This part closes the front of a 400 W servo motor, carries its front bearing and leads its heat into the customer's plate, which has a 50 H7 bore and four M5 threads on a 70 mm circle at 45 degrees, in a 60 mm square place; the cap screws go in from behind. Counted rearward from the mounting face, a 6202 bearing (15 x 35 x 11 mm) lies from 0 to 11 mm with a 1.5 mm bevelled retaining ring behind it, the frame with its 54 mm bore begins at 9 mm, M3 tie screws at ±15.3, ±25.6 mm reach forward to 2 mm, a 2 mm pin at 27.8, 10 mm reaches to 6.5 mm, and the stator's resin begins at 14.3 mm. The bearing brings 363 N radially and 228 N forward, its inner ring must be reachable from the front by a sleeve over the 15 mm journal, and 20,000 are needed a year.

Bosses, a pocket and a square plate in one piece, 20,000 times a year, suit a die casting in A380, which also conducts heat well. The faces that locate something are cut afterwards, and the holes are drilled and tapped. The 35.01 mm bearing seat and the spigot for the frame are turned in one chucking; the pilot is then turned with that spigot in bored jaws, so that pilot and bearing run true.

The plate is 7 mm thick under the M5 heads and 9 mm where the frame bears. Seven millimetres of M3 thread hold each tie screw. A shoulder at the mounting face takes the forward thrust, and a groove with a 15 degree flank lets the ring wedge the bearing against it. The 18 mm hole leaves 1.5 mm round the journal for the pressing sleeve. A ring pocket between bearing boss and spigot avoids a thick lump, and the boss ends at 14 mm, just short of the resin.

The part in OpenSCAD (millimetres):

```openscad
// Front flange.

$fn = 180;

flange_side = 60;
flange_corner_r = 3;
flange_t = 7;
pilot_d = 49.99;
pilot_h = 3;
mount_circle = 70;
mount_d = 5.8;
shaft_hole_d = 18;  // passes the sleeve that presses the bearing on by its inner ring
body_half = 30;
body_side = 17;
body_ear = 19;
body_knee = [19.7, 22];
edge_r = 1;
root_r = 3;
frame_at = 9;
tie_x = 15.3;
tie_y = 25.6;
spigot_h = 4;
spigot_bore_d = 50.6;
spigot_play = 0.03;
frame_front_bore_d = 54;
dowel_place = [27.8, 10];
dowel_d = 2;
dowel_out = 2.5;
lead_in = 0.5;
m3 = 3;
cast_stock = 0.4;
cast_draft = 1.5;
core_draft = 2.5;
cast_fillet = 1;
lightening_d = 3.2;
lightening_h = 6;
front_bearing = [15, 35, 11];
front_bearing_at = 0;
seat_play = 0.01;
ring_bevel = 15;
ring_groove_d = 37.2;
ring_groove_w = 1.4;
ring_undercut = 0.2;
front_boss_d = 41.4;
front_boss_end = 14;
front_pocket_at = 3;
front_relief_d = 29;
relief_h = 0.6;
eps = 0.01;

function corners(x, y) = [[x, y], [-x, y], [-x, -y], [x, -y]];

function ring_of(r, count, start) =
    [for (k = [0:count - 1]) let (a = start + k * 360 / count) r * [cos(a), sin(a)]];

mount_holes = ring_of(mount_circle / 2, 4, 45);
tie_holes = corners(tie_x, tie_y);

quarter = [[body_half, body_side], body_knee, [body_ear, body_half]];
half = concat(quarter, [for (i = [2:-1:0]) [-quarter[i].x, quarter[i].y]]);
body_corners = concat(half, -half);

function unit(v) = v / norm(v);

// The body's section, moved in by inset; roots have a negative radius.
function outline(inset = 0, steps = 16) = [
    for (i = [0:len(body_corners) - 1])
        let (
            count = len(body_corners),
            p = body_corners[i],
            a = unit(p - body_corners[(i + count - 1) % count]),
            b = unit(body_corners[(i + 1) % count] - p),
            n1 = [a.y, -a.x],
            n2 = [b.y, -b.x],
            r = i % 3 == 1 ? -root_r : edge_r,
            centre = p - r * (n1 + n2) / (1 + n1 * n2),
            start = atan2(n1.y, n1.x),
            sweep = atan2(cross(n1, n2), n1 * n2)
        )
        for (k = [0:steps])
            let (angle = start + sweep * k / steps)
            centre + (r - inset) * [cos(angle), sin(angle)]
];

// Revolves a profile of [radius, z] about Z.
module turned(profile) {
    rotate_extrude() polygon(profile);
}

module drilled(places, d, z0, z1) {
    for (p = places)
        translate([p.x, p.y, z0 - eps]) cylinder(d = d, h = z1 - z0 + 2 * eps);
}

// A hole down from the mouth that ends in the drill's point; depth runs to the full diameter's end.
module blind(place, d, mouth, depth, point = 140) {
    tip = depth + d / 2 / tan(point / 2);
    translate([place.x, place.y, mouth])
        turned([[0, eps], [0, -tip], [d / 2, -depth], [d / 2, eps]]);
}

// A drafted ring pocket with round roots; its radii hold at the mouth.
module cast_pocket(inner, outer, floor, mouth) {
    lean = (mouth - floor) * tan(core_draft);
    over = 2 * cast_fillet;  // keeps the rounding of the upper corners above the mouth
    flare = over * tan(core_draft);
    rotate_extrude()
        offset(r = cast_fillet, $fn = 48) offset(delta = -cast_fillet)
            polygon([[inner + lean, floor], [outer - lean, floor],
                     [outer + flare, mouth + over], [inner - flare, mouth + over]]);
}

front_seat_r = (front_bearing[1] + seat_play) / 2;
front_spigot_r = (frame_front_bore_d - spigot_play) / 2;
ring_at = front_bearing_at + front_bearing[2];
groove_at = ring_at - ring_undercut;

// The station of the ring groove's bevelled flank at that radius.
function groove_flank(r) =
    groove_at + ring_groove_w + (ring_groove_d / 2 - r) * tan(ring_bevel);

// The square, drafted towards the pilot.
module square_flange() {
    at = flange_side / 2 - flange_corner_r;
    hull()
        for (p = corners(at, at))
            translate(p)
                cylinder(r1 = flange_corner_r - flange_t * tan(cast_draft), r2 = flange_corner_r, h = flange_t);
}

// The body's end, drafted towards the frame.
module body() {
    low = outline();
    high = outline((frame_at - flange_t) * tan(cast_draft));
    n = len(low);
    polyhedron(
        points = concat(
            [for (p = low) [p.x, p.y, flange_t]],
            [for (p = high) [p.x, p.y, frame_at]],
            [[0, 0, flange_t], [0, 0, frame_at]]
        ),
        faces = [
            for (i = [0:n - 1])
                let (j = (i + 1) % n)
                for (face = [[2 * n, i, j], [i, n + i, n + j], [i, n + j, j], [2 * n + 1, n + j, n + i]])
                    face
        ]
    );
}

// Pilot, spigot and bearing boss.
module core() {
    c = lead_in;
    end = frame_at + spigot_h;
    turned([[0, -pilot_h], [pilot_d / 2 - 0.3, -pilot_h], [pilot_d / 2, -pilot_h + 0.3], [pilot_d / 2, 0],
            [front_spigot_r, frame_at], [front_spigot_r, end - c], [front_spigot_r - c, end],
            [front_boss_d / 2 + 2, end], [front_boss_d / 2 + 2, front_boss_end], [0, front_boss_end]]);
}

// Shaft hole, bearing seat and ring groove.
module bore() {
    turned([[0, -pilot_h - eps], [shaft_hole_d / 2, -pilot_h - eps],
            [shaft_hole_d / 2, front_bearing_at - relief_h],
            [front_relief_d / 2, front_bearing_at - relief_h], [front_relief_d / 2, front_bearing_at],
            [front_seat_r, front_bearing_at], [front_seat_r, groove_at],
            [ring_groove_d / 2, groove_at], [ring_groove_d / 2, groove_at + ring_groove_w],
            [front_seat_r, groove_flank(front_seat_r)], [front_seat_r, front_boss_end - 0.3],
            [front_seat_r + 0.3, front_boss_end], [front_seat_r + 0.3, front_boss_end + eps],
            [0, front_boss_end + eps]]);
}

difference() {
    union() {
        square_flange();
        body();
        core();
    }
    cast_pocket(front_boss_d / 2, spigot_bore_d / 2, front_pocket_at, front_boss_end + cast_stock);
    for (p = corners(tie_y, tie_x))
        translate([p.x, p.y, frame_at + cast_stock - lightening_h])
            cylinder(r1 = lightening_d / 2 - lightening_h * tan(core_draft), r2 = lightening_d / 2, h = lightening_h);
    bore();
    drilled(mount_holes, mount_d, 0, flange_t);
    drilled(tie_holes, m3, 0, frame_at);
    blind(dowel_place, dowel_d, frame_at, dowel_out + 0.5);
}
```
